A leaf chain runs over this wheel at the top of a stacker's moving mast stage and lifts the fork carriage. Datum: the wheel's axis and mid-plane.
- Chain: 16 high, needs a track 22 wide. Its centreline must lie 46 from the axis on both sides, and it must not climb off when slack.
- Load: 7.4 kN in each strand, 14.7 kN on the wheel.
- Bearing: double-row, 25 x 62 x 25.4, central, outer ring turning with the wheel.
- Hangers on both sides leave 42 between them, and a bar passes 63 above the axis.
- The bearing must be replaceable.
- 800 a year.

The chain's centreline at 46 and its height of 16 put the track at 76 diameter. The bearing is 62, so 7 mm of solid C45 remain under the chain. The two flanges rise to 100 diameter, 12 above the track, which keeps a slack chain in. They stay 13 clear of the bar above.

The width is 38, so 2 mm remain to each hanger.

The outer ring turns under a load of fixed direction, so it would creep in a loose seat. The bore is turned to a tight fit, 61.97. The bearing goes in from one side against a 4 mm shoulder, and a circlip groove holds it on the other. Both are placed so that it sits central.

Everything is round, so the sheave is turned from bar in two set-ups.

CAD program (CadQuery, mm):

```python
"""Sheave. Its axis is z; z = 0 is the side face where the bearing goes in, and the mid-plane lies at z = 19."""

import cadquery as cq

CHAIN_D = 16
CHAIN_R = 46
SHEAVE_D = 100
SHEAVE_W = 38
SHEAVE_BEARING = (25, 62, 25.4)
SHEAVE_SEAT = (SHEAVE_W - SHEAVE_BEARING[2]) / 2


def turned(profile):
    """A body of revolution about z through (radius, z) corners."""
    return cq.Workplane("XZ").polyline(profile).close().revolve(360, (0, 0), (0, 1))


def make_sheave():
    rim, seat, tread = SHEAVE_D / 2, (SHEAVE_BEARING[1] - 0.03) / 2, CHAIN_R - CHAIN_D / 2
    shoulder, chain = SHEAVE_SEAT + SHEAVE_BEARING[2], (SHEAVE_W / 2 - 11, SHEAVE_W / 2 + 11)
    outside = [(rim - 1, 0), (rim, 1), (rim, chain[0]), (tread, chain[0]), (tread, chain[1]), (rim, chain[1]), (rim, SHEAVE_W - 1), (rim - 1, SHEAVE_W)]
    ring = [(seat, SHEAVE_SEAT), (seat + 1.5, SHEAVE_SEAT), (seat + 1.5, SHEAVE_SEAT - 2.15), (seat, SHEAVE_SEAT - 2.15)]  # DIN 472 groove
    return turned([*outside, (seat - 4, SHEAVE_W), (seat - 4, shoulder), (seat, shoulder), *ring, (seat, 1), (seat + 1, 0)])


result = make_sheave()
```
